The hollow handle of a kitchen grater shows a screw at its open end. This part closes that end and finishes the handle where the palm's edge rests.

Measured from the handle's end face:
- the face is 23.5 mm across, with an opening of 19 mm;
- inside the opening is a groove 19.8 mm across, deepest 2 mm in, ramped on both sides;
- the screw's head stands 12.3 mm in, and must stay clear.

It is pushed in once at the factory and must stay in through hot washing and handling. The handle is held by the screw, so no working load passes through this part. Outside there is free room behind the handle. No sharp edges. One per grater, 100,000 a year.

With no working load to carry, a snap fit is enough and saves glue or a second screw. I mould the cap in PP, which flexes as it goes in.

The plug is 19 mm across and 4 mm long, well short of the screw's head. Its bead stands 0.4 mm proud, 2 mm from the shoulder, to fill the groove. The plug tapers beyond the bead, so it starts easily in the opening. The bead's other flank is also a ramp, though steeper, so it resists pulling out.

Outside, the cap starts flush with the handle at 23.5 mm and narrows to 20 mm over 10.5 mm, with a 1 mm radius at the end for the palm. It is hollow from the plug's side, with a 2 mm end wall, to avoid a sink mark on the face that is seen. Two jaws in the mould form the neck under the bead.

CAD program (CadQuery, mm):

```python
"""Grip cap. The handle's end face lies at z = -124.5; the plug points to +z, into the handle."""

import cadquery as cq

GRIP_SEAM = -124.5
GRIP_END = -135
GRIP_SEAM_D = 23.5
GRIP_END_D = 20
PLUG_D, PLUG_L, BEAD = 19, 4, 0.4

plug, bead = PLUG_D / 2, GRIP_SEAM + PLUG_L / 2

result = (
    cq.Workplane("XZ")
    .polyline([
        (0, GRIP_END),
        (GRIP_END_D / 2, GRIP_END),
        (GRIP_SEAM_D / 2, GRIP_SEAM),
        (plug, GRIP_SEAM),
        (plug, bead - 2 * BEAD),
        (plug + BEAD, bead),
        (plug - 0.2, GRIP_SEAM + PLUG_L),
        (plug - 1.3, GRIP_SEAM + PLUG_L),
        (plug - 1.7, GRIP_END + 2),
        (0, GRIP_END + 2),
    ])
    .close()
    .revolve(360, (0, 0, 0), (0, 1, 0))
    # outer rim of the end
    .edges("<Z")
    .fillet(1)
    # rim of the floor inside
    .edges(cq.selectors.NearestToPointSelector((0, 0, GRIP_END + 2)))
    .fillet(1)
)
```
